Job: close the rear of a shielded two-port receptacle, let cooling air out, and carry the rear of the connector until the unit is on its board. Sizes in mm: x rearward from the mouth, z up from the board.

- Shell 19.15 wide outside, top at z 25.65, rear edge at x 89.5.
- Shell catches, 1.6 wide, point forward with their tips at x 87.3: on the walls at z 4.55 and 18.55, on the roof at y ±5.
- Two connector posts, 0.8 wide × 1.2 high, at y ±8.3, z 1.4, reach x 90.5. The connector ends at x 89.65.
- Four board holes of 1.05 at x 89.9, y ±2.2 and ±6.6, in a board of 1.6 or more; they ground the cover.
- Air openings 6 across at most, with as much open area as possible.
- Pushed on from behind, without tools.
- Yearly need: 200,000.

The catches point forward, so the cover slides on from behind and locks by windows. Three flanges, one on each wall and one on the roof, carry six windows of 1.9 × 2.2. They have 0.2 of play along x, so that they snap past the tips.

Half-hard stainless 304, 0.25 thick, suits both the flanges and the pins. A progressive die makes it in one thickness.

Thirty vents of 2.8 × 2.8 open about 233 mm². Their diagonal stays under 4, and the webs are 0.5.

Two windows of 1.0 × 1.4 take the connector's posts with 0.1 all round; this play is also how far the connector can sag.

The lower edge stands on the board between four pins. Each pin is 1.2 wide over a long eye, which closes as it enters the 1.05 hole, so the cover is grounded without solder.

The part in FreeCAD (millimetres):

```python
"""Rear cover. The origin lies under the middle of the mouth, 0.35 over the board."""

import FreeCAD as App
import Part
from FreeCAD import Vector

PORT_W, PORT_H, PORT_PITCH = 18.65, 8.8, 16
FLOOR_Z = 0.6
T, BEND_R = 0.25, 0.25
GAP = 0.3
FIT = 0.1
LENGTH, HEIGHT, HALF_W = 90, PORT_PITCH + PORT_H + 2 * T, PORT_W / 2 + T
MID_Z = HEIGHT / 2
STANDOFF = FLOOR_Z - T  # the cover reaches so far below the origin, to the board
CATCH_W = 1.6
EYE_W, EYE_L = CATCH_W + 2 * GAP, 1.9  # the window that hooks on a catch
PIN_L = 2.6
PIN_NECK = 0.8
PIN_W = 1.2
PIN_LEG, PIN_EYE_Z = 0.32, (0.3, 1.1, 1.4, 2.2)  # the legs beside the eye; its ends and its widest part, under the board's face
COVER_X, COVER_TOP_W, COVER_SIDE_H = 85.5, 15, 24.4
COVER_HOOK_X, COVER_EYES_Y, COVER_EYES_Z = 87.1, (-5, 5), (4.2, 18.2)
COVER_VENTS, COVER_VENT_PITCH, COVER_VENT = (5, 6), (3.3, 3.3), (2.8, 2.8)
COVER_PINS, COVER_PIN_PITCH = 4, 4.4
SKID_H = 2.6
SKID_Z = FIT + SKID_H / 2
POST = (0.8, 1.2)
POST_Y = 8.3
SIDES = (-1, 1)


def edges_along(shape, axis):
    """Straight edges of the shape that run along the axis."""
    return [e for e in shape.Edges if abs(e.tangentAt(e.FirstParameter).dot(axis)) > 0.999]


def row(count, pitch):
    """Evenly spaced positions, centred on zero."""
    return [(i - (count - 1) / 2) * pitch for i in range(count)]


def side_block(inset):
    """Block within the side and rear walls' outer faces, or inset from them, with its bends rounded."""
    half_w = HALF_W + T - inset
    block = Part.makeBox(
        LENGTH - inset - COVER_X, 2 * half_w, STANDOFF + COVER_SIDE_H, Vector(COVER_X, -half_w, -STANDOFF)
    )
    bends = [e for e in edges_along(block, Vector(0, 0, 1)) if e.CenterOfMass.x > COVER_X + T]
    return block.makeFillet(BEND_R + T - inset, bends)


def top_block(inset):
    """Block within the top and rear walls' outer faces, or inset from them, with its bend rounded."""
    block = Part.makeBox(
        LENGTH - inset - COVER_X, COVER_TOP_W, HEIGHT + T - inset - MID_Z, Vector(COVER_X, -COVER_TOP_W / 2, MID_Z)
    )
    bends = [
        e
        for e in edges_along(block, Vector(0, 1, 0))
        if e.CenterOfMass.x > COVER_X + T and e.CenterOfMass.z > MID_Z + T
    ]
    return block.makeFillet(BEND_R + T - inset, bends)


def symmetric_plate(half):
    """Plate as thick as the wall, from the (y, z) points of one half of its outline."""
    points = [Vector(0, -y, z) for y, z in half] + [Vector(0, y, z) for y, z in half[::-1]]
    return Part.Face(Part.makePolygon(points + points[:1])).extrude(Vector(-T, 0, 0))


def needle():
    """Eye-of-needle pin that hangs from the origin; its long eye and gentle swell let it in without buckling the walls."""
    widest = PIN_W / 2 - PIN_LEG
    swell = [(y, -z) for y, z in zip((GAP / 2, widest, widest, GAP / 2), PIN_EYE_Z)]
    half = [(PIN_NECK / 2, 0), *[(y + PIN_LEG, z) for y, z in swell], (PIN_NECK / 3, -PIN_L)]
    eye = symmetric_plate(swell)
    ends = [e for e in edges_along(eye, Vector(1, 0, 0)) if abs(e.CenterOfMass.y) < widest - 0.001]
    return symmetric_plate(half).cut(eye.makeFillet(T / 2, ends))


def rear_window(y, z, width, height, radius):
    """Cutter for a window through the rear wall, centred on y and z, with rounded corners."""
    window = Part.makeBox(T, width, height, Vector(LENGTH - T, y - width / 2, z - height / 2))
    return window.makeFillet(radius, edges_along(window, Vector(1, 0, 0)))


cover = side_block(0).cut(side_block(T)).fuse(top_block(0).cut(top_block(T)))

# Windows for the catches and the connector's posts, vents for the cooling air, and pins that close the shield to the board
top_eyes = [
    Part.makeBox(EYE_L, EYE_W, T, Vector(COVER_HOOK_X, eye_y - EYE_W / 2, HEIGHT)) for eye_y in COVER_EYES_Y
]
side_eyes = [
    Part.makeBox(EYE_L, 2 * (HALF_W + T), EYE_W, Vector(COVER_HOOK_X, -HALF_W - T, eye_z - EYE_W / 2))
    for eye_z in COVER_EYES_Z
]
vents = [
    rear_window(y, MID_Z + z, *COVER_VENT, GAP)
    for y in row(COVER_VENTS[0], COVER_VENT_PITCH[0])
    for z in row(COVER_VENTS[1], COVER_VENT_PITCH[1])
]
posts = [
    rear_window(s * POST_Y, SKID_Z - STANDOFF, *(size + 2 * FIT for size in POST), T / 2) for s in SIDES
]
cover = cover.cut(top_eyes + side_eyes + vents + posts)

pin = needle()
pins = [pin.translated(Vector(LENGTH, y, -STANDOFF)) for y in row(COVER_PINS, COVER_PIN_PITCH)]

result = cover.multiFuse(pins).removeSplitter()
Part.show(result)
```
